An underwater propeller turns at up to 900 r/min on bushes lubricated by sea water, and this fixed piece gives them something to run on, so that the titanium housing behind is never touched. From the housing's end face a Ø25 spindle stands out 37.3 mm; a Ø3 pin stands 3 mm out of the same face, 30 mm from the axis. The propeller's thrust bush has a flat ring, Ø78 outside, that faces the housing 5.4 mm from it and needs 0.4 mm of float; its phenolic bores are Ø30.3 and need 0.15 mm of play a side. A disc on the spindle's end, tightened by an M8 screw, must clamp this piece at 37.8 mm. Thrust is 1,320 N toward the housing. It is a wearing part, and 30 a year go into new units.

Thrust and radial guidance are joined in one piece: a Ø80 flange 5 mm thick, and a Ø30 sleeve along the spindle. One part is then changed when the surfaces wear.

The flange lies flat on the housing, so the thrust goes straight through it without bending it. It stands 1 mm beyond the bush all round, which keeps the bush from wearing a step at its rim.

The collar is 37.8 mm long, 0.5 mm more than the spindle, so the end disc clamps the collar and not the spindle.

It is turned from 316, ground, hard chromed and polished: plain 316 would score under wet phenolic with grit in it. The sleeve is ground 0.03 mm a side under size, and the chrome brings it back.

The pin that stops it turning enters a blind hole 3.2 mm deep. That leaves 1.8 mm of flange, so the running face stays whole.

CAD program (build123d, mm):

```python
"""Thrust collar."""

from build123d import *

EDGE = 0.5
CAN_AT = 826
SPINDLE_R = 12.5
PROPELLER_AT = 840
WEB_AT = 127
BOSS_END = 152
FLOAT = 0.4
CHROME = 0.03  # journals are drawn as ground, this much a side under the size that the plating gives them
AHEAD_FLANGE, ASTERN_FLANGE = (39, 4), (27, 3)  # radius, thickness: 1320 N ahead press with 0.4 MPa
DISC_THICK = 5
LINER_R = 15
DISC_PIN_AT = (30, 0)
DISC_PIN_ROOM = (3.1, 3.2)
CAN_L = PROPELLER_AT + WEB_AT - AHEAD_FLANGE[1] - FLOAT - DISC_THICK - CAN_AT
RETAINER_AT = PROPELLER_AT + BOSS_END + ASTERN_FLANGE[1] + FLOAT
LINER_L = RETAINER_AT - CAN_AT - CAN_L
THRUST_COLLAR_OUTLINE = [(SPINDLE_R, 0), (AHEAD_FLANGE[0] + 1, 0), (AHEAD_FLANGE[0] + 1, DISC_THICK), (LINER_R - CHROME, DISC_THICK), (LINER_R - CHROME, LINER_L),
                         (SPINDLE_R, LINER_L)]


def broken(outline, edge):
    """The outline with a chamfer on each outer corner that is near square."""
    points = []
    for before, here, after in zip(outline[-1:] + outline[:-1], outline, outline[1:] + outline[:1]):
        at = Vector(*here[:2])
        come, go = at - Vector(*before[:2]), Vector(*after[:2]) - at
        curved = any(len(p) > 2 and abs(p[2]) < 50 for p in (here, after))
        if edge and here[0] > 0 and not curved and min(come.length, go.length) > 2.4 * edge and come.normalized().cross(go.normalized()).Z > 0.87:
            start, end = at - come.normalized() * edge, at + go.normalized() * edge
            points += [(start.X, start.Y, *here[2:]), (end.X, end.Y)]
        else:
            points.append(here)
    return points


def section(outline, edge=EDGE):
    """The sketch of an outline, ready to be revolved about Z."""
    points = broken(outline, edge)
    with BuildSketch(Plane.XZ) as sketch:
        with BuildLine():
            for start, end in zip(points[-1:] + points[:-1], points):
                if len(end) > 2:
                    RadiusArc(start[:2], end[:2], -end[2])
                else:
                    Line(start[:2], end)
        make_face()
    return sketch.sketch


def spots(points, z, down=False):
    """Places on the face at z, which looks up or down."""
    return [Pos(x, y, z) * Rot(180 * down, 0, 0) for x, y in points]


def sunk(d, depth, above=0):
    """A flat-bottomed hole from the face, cleared `above` it too."""
    with Locations((0, 0, -depth)):
        Cylinder(d / 2, depth + above, align=(Align.CENTER, Align.CENTER, Align.MIN), mode=Mode.SUBTRACT)


with BuildPart() as collar:
    revolve(section(THRUST_COLLAR_OUTLINE), Axis.Z)
    with Locations(*spots([DISC_PIN_AT], 0, down=True)):
        sunk(*DISC_PIN_ROOM)

result = collar.part
```
